The door of a hospital robot hangs on two hidden pins. Each pin screws into one of these, 400 a year in all. The datum is the pin's axis at the seat; x points toward the door, y rearward, z up.

- The pin is a shoulder screw with an M5 thread 9.5 long, coming from above.
- The door arm's bush has a flange 12 across, which turns on the seat.
- The door jamb is a flat face at y 8. Behind it lie 8 mm of sheet and angle with clearance holes for M4 x 16 socket screws, at x 3, z -23 and -35.
- A thin, curved shell closes in round the outer front corner.
- Worst load: 300 N forward at z 5, when someone forces the open door.
- The space above the seat belongs to the swinging arm.

Threads at right angles and a flat seat make this a small milled part. I choose 6061-T6, which taps well and needs no coating here. The outline and the pin's thread are cut in one set-up, so the pin stands square to the seat.

In plan it is 18 x 16 mm, enough for the 12 mm flange all round. The outer front corner is cut off to follow the shell. The height is 42 mm because the pin's drilling goes 12.6 mm down, and the upper cross hole begins at 21; the two never meet.

The block tips about its lower edge. 300 N x 47 mm is 14 N·m, which puts about 650 N on the upper screw. The M4 x 16 screws leave 8 mm in the block, in threads 10 mm deep. Over roughly 50 mm² of thread that is 13 MPa in shear.

The part in build123d (millimetres):

```python
"""Hinge block. Its top is z = 0, with the pin on z."""

from build123d import *

REAR = (0, 1, 0)
HANGING = (Align.CENTER, Align.CENTER, Align.MAX)
PITCH = {3: 0.5, 4: 0.7, 5: 0.8, 6: 1, 8: 1.25}
HINGE_BLOCK, HINGE_BLOCK_H, HINGE_SCREWS = [(-7, 8), (-7, -5), (-3.5, -8), (11, -8), (11, 8)], 42, [(3, -23), (3, -35)]
PIN_THREAD, HINGE_THREAD = 11, 10


def prism(shape, plane, low, high):
    with BuildPart() as solid:
        with BuildSketch(plane.offset(low)):
            add(shape)
        extrude(amount=high - low)
    return solid.part


def blind(place, d, thread):
    """What drill and tap take for a blind thread that starts at place and runs against its z."""
    with BuildPart() as hole:
        with Locations(place):
            Cylinder(d / 2, thread, align=HANGING)
            Cylinder((d - PITCH[d]) / 2, thread + 2 * PITCH[d], align=HANGING)
    return hole.part


def flat(shape, t, low=0):
    return prism(shape, Plane.XY, low, low + t)


def hinge_block_outline():
    with BuildSketch() as shape:
        Polygon(*HINGE_BLOCK, align=None)
        fillet(shape.vertices(), 1.5)
    return shape.sketch


with BuildPart() as block:
    add(flat(hinge_block_outline(), HINGE_BLOCK_H, -HINGE_BLOCK_H))
    add(blind(Plane.XY, 5, PIN_THREAD), mode=Mode.SUBTRACT)
    add([blind(Plane((x, HINGE_BLOCK[0][1], z), z_dir=REAR), 4, HINGE_THREAD) for x, z in HINGE_SCREWS], mode=Mode.SUBTRACT)

result = block.part
```
